Two of the four rotors on a 26 g toy quadcopter turn anticlockwise, seen from above. This propeller serves those two, so 200,000 are needed a year.

Datum: the motor's front face at z = 0, on the shaft's axis; mm.
- Shaft: 0.8 across, plain, ending at z 5.0. The propeller must push on by hand press and come off for replacement.
- The motor's nose ends at z 0.5. The housing round it ends at z 0.8, with a 4 mm opening.
- Parts under the blades reach z 0.8 in flight, and z 2.4 when the arm is folded against the body.
- The next rotor's axis is 55 away. Nothing may stand above z 6.7.
- The motor gives 0.48 mN m at 25,000 rpm; about 0.107 N of lift is wanted there.
- It will strike walls, furniture and fingers.

Wall strikes rule out a brittle plastic, so the propeller is moulded in PA6, which bends and springs back.

Two blades reach 21 mm, leaving 55 − 42 = 13 mm between neighbouring discs. The blade angle falls from 30° at the root to 12° at the tip, since the tip meets the air faster. The chord is widest, 7.9 mm, two thirds of the way out. Thickness goes from 0.8 mm to 0.4 mm, with full edges so that the melt reaches them. The leading edge is the higher one for anticlockwise turning. The lift is still to be measured.

The hub is 4 mm across. A slimmer spigot below it lengthens the grip on the shaft to about 4 mm and ends at z = 0.9, just clear of the housing. Three flats in the bore, 0.75 mm across, crush on the 0.8 mm shaft, and the gaps between them give the plastic room to flow. A plain two-plate mould makes it.

The part in CadQuery (millimetres):

```python
"""Propeller CCW. The motor's front face, z = 0 in the brief, lies at z = 22.3 (MOTOR_Z) here."""

from math import copysign, cos, pi, radians, sin, tan
import cadquery as cq

DRAFT = 1
LEAD_IN = 0.3
ARM_WALL = 0.8  # thickness of the motor housing's top, in front of the motor
POD_TOP = 23.1
PROP_R = 21
BLADE = [(0.9, 3.2, 30, 0.8), (3, 4.7, 29, 0.8), (5, 5.6, 27, 0.8), (8, 6.7, 23, 0.75), (11, 7.5, 19, 0.75), (14, 7.9, 16, 0.7),
         (16.5, 7.4, 14, 0.7), (18.5, 6.1, 13, 0.7), (19.8, 4.5, 12, 0.7), (20.6, 2.8, 12, 0.6), (PROP_R, 1, 12, 0.4)]
BLADE_FULLNESS = 0.6  # 1 would be an elliptic section; it is fuller, so that the edges fill
BLADE_Z, CAMBER_R = 27.1, 16
HUB_D, HUB_Z, HUB_TOP, HUB_EDGE = 4, 26.2, 28.7, 0.7
SPIGOT_D, SPIGOT_Z = 3.2, 23.2
PROP_BORE, PROP_FLATS = 1, 0.75  # three flats in the bore crush on the 0.8 motor shaft, and have room to flow; the core pin is ground
MOTOR_E = 5
MOTOR_Z = POD_TOP - ARM_WALL


def lean(height, angle=DRAFT):
    """How far a drafted wall moves over its height."""
    return height * tan(radians(angle))


def camber(y, angle, hand):
    """Height of a blade's middle surface, y across the blade; hand is 1 for anticlockwise, -1 for clockwise."""
    return BLADE_Z + hand * y * tan(radians(angle)) - y * y / (2 * CAMBER_R)


hand = 1

sections = []
for r, chord, angle, thick in BLADE:
    around = [(chord / 2 * sin(k * pi / 8), copysign(thick / 2 * abs(round(cos(k * pi / 8), 9)) ** BLADE_FULLNESS, cos(k * pi / 8))) for k in range(16)]
    section = cq.Workplane("YZ", origin=(r, 0, 0)).spline(
        [(y, camber(y, angle, hand) + t) for y, t in around], periodic=True, parameters=list(range(17)), makeWire=True
    )
    sections.append(section.val())
blade = cq.Workplane(obj=cq.Solid.makeLoft(sections))

hub = (
    cq.Workplane("XZ")
    .polyline([(0, SPIGOT_Z), (SPIGOT_D / 2 - lean(HUB_Z - SPIGOT_Z), SPIGOT_Z), (SPIGOT_D / 2, HUB_Z - LEAD_IN), (HUB_D / 2, HUB_Z), (HUB_D / 2, HUB_TOP), (0, HUB_TOP)])
    .close()
    .revolve(360, (0, 0), (0, 1))
    .faces(">Z")
    .edges()
    .fillet(HUB_EDGE)
)

bore_depth = MOTOR_Z + MOTOR_E - SPIGOT_Z
flats = cq.Workplane("XY", origin=(0, 0, SPIGOT_Z)).polygon(3, PROP_FLATS / cos(pi / 3)).extrude(bore_depth)
bore = cq.Workplane("XY", origin=(0, 0, SPIGOT_Z)).circle(PROP_BORE / 2).extrude(bore_depth).intersect(flats)
lead_in = cq.Workplane(obj=cq.Solid.makeCone(PROP_BORE / 2 + LEAD_IN, LEAD_IN, PROP_BORE / 2, pnt=cq.Vector(0, 0, SPIGOT_Z)))

prop = (
    hub.union(blade)
    .union(blade.rotate((0, 0, 0), (0, 0, 1), 180))
    .cut(bore)
    .cut(lead_in)
)

result = prop
```
